A rope sheave turns on two ball bearings on a fixed pin. This part keeps the bearings from drifting towards the support plate at the pin's outer end.

Measured along the pin from the inner support's plate:
- The outer bearing's inner ring ends at 57 mm. Its shoulder is 57 mm across, and only this ring may be touched.
- The support plate starts at 69 mm, with a 45.3 mm hole for the pin.
- Pin: 45 mm diameter, does not turn. The part goes on by hand before the plate.
- A retaining ring, 76 mm inside diameter, turns round it with the sheave.
- The rope pulls square to the pin, so end thrust is slight.
- Dry indoor air with dust, no paint on this part. 80 a year.

The gap to fill is 69 − 57 = 12 mm, between a bearing ring and a plate that both stand still. A plain ring is enough, and it carries hardly any force.

I turn it from C45 bar, which gives parallel faces so that the bearing ring sits square. It is zinc plated, since it stands in indoor air without paint.

The outside diameter is 55 mm. That keeps it on the inner ring, under the 57 mm shoulder, and about 10 mm away from the turning retaining ring. On the other side it covers the plate's 45.3 mm hole with just under 4 mm of bearing face all round, between the chamfers. The bore is 45.1 mm, so it slides over the pin by hand. All edges have a 0.5 mm chamfer.

CAD program (CadQuery, mm):

```python
"""Sheave spacer. z = 0 is its face on the bearing ring, 57 mm from the inner support's plate."""

import cadquery as cq

BOSS_D = 55
SHEAVE_SPACER_L = 12
B6209 = (45, 85, 19)
EDGE = 0.5

spacer = (
    cq.Workplane("XY")
    .circle(BOSS_D / 2)
    .circle((B6209[0] + 0.1) / 2)
    .extrude(SHEAVE_SPACER_L)
    .edges("%CIRCLE")
    .chamfer(EDGE)
)

result = spacer
```
